A magnetic sensor reads the angle of a powered leg joint from a small magnet on the end of the joint's axle. This part carries the magnet.

- Axle: hardened steel, 15 mm outside. From its end face it has an 11 mm bore, 7.2 mm deep, then a 10 mm hole.
- Magnet: a disc 6 mm across and 3 mm thick, magnetised across its diameter, on the axle's centre line.
- Sensor board: its face is 3.0 mm beyond the axle's end. The magnet must stop 2.2 mm short of it.
- The axle's steel must not draw off the magnet's field.
- It turns back and forth with the joint and carries no load beyond its own mass.
- Indoor use, 400 a year.

The steel around the magnet is the difficulty: it would short the field that the sensor needs. So the holder is non-magnetic, aluminium 6061, and solid apart from the magnet's pocket. That keeps about 2.5 mm between magnet and steel all round, and 5 mm of aluminium beneath it.

The length follows from the gap. The magnet's face has to stand 3.0 − 2.2 = 0.8 mm beyond the axle, and the bore is 7.2 mm deep, so the plug is 8 mm long and seats on the bore's shoulder. That seat sets the size of the chamfers: at 0.4 mm the plug's foot would be 10.15 mm across over the 10 mm hole, a ring 0.075 mm wide, and once the hole's edge is broken the plug would sink and the gap grow. So they are 0.2 mm. The foot is then 10.55 mm across and the ring 0.275 mm wide, of which 0.075 mm still bears if the hole's edge is broken by 0.2 mm. The plug is 10.95 mm across, which leaves room for a film of adhesive in the 11 mm bore. The pocket is 6.1 mm wide and 3 mm deep, so the magnet ends flush. All of it is round about one axis, so it is turned from bar, and small chamfers lead it into the axle and the magnet into it.

CAD program (FreeCAD, mm):

```python
"""Magnet holder. It stands on z = 0, the shoulder in the axle's bore; the axle's end face is at z = 7.2 and the magnet's face at z = 8."""

import FreeCAD as App
import Part
from FreeCAD import Vector

LEAD_IN = 0.2  # small, so that the foot keeps a seat round the axle's 10 mm hole
HOLDER_D, HOLDER_L = 11, 8  # keeps the encoder's magnet off the steel
MAGNET = (6, 3)


def make_magnet_holder():
    floor = HOLDER_L - MAGNET[1]
    holder = Part.makeCylinder((HOLDER_D - 0.05) / 2, HOLDER_L)
    holder = holder.cut(Part.makeCylinder((MAGNET[0] + 0.1) / 2, MAGNET[1] + 1, Vector(0, 0, floor)))
    # a lead-in on each edge that stands out
    rims = [e for e in holder.Edges if isinstance(e.Curve, Part.Circle) and abs(e.CenterOfMass.z - floor) > 0.01]
    return holder.makeChamfer(LEAD_IN, rims)


result = make_magnet_holder()
Part.show(result)
```
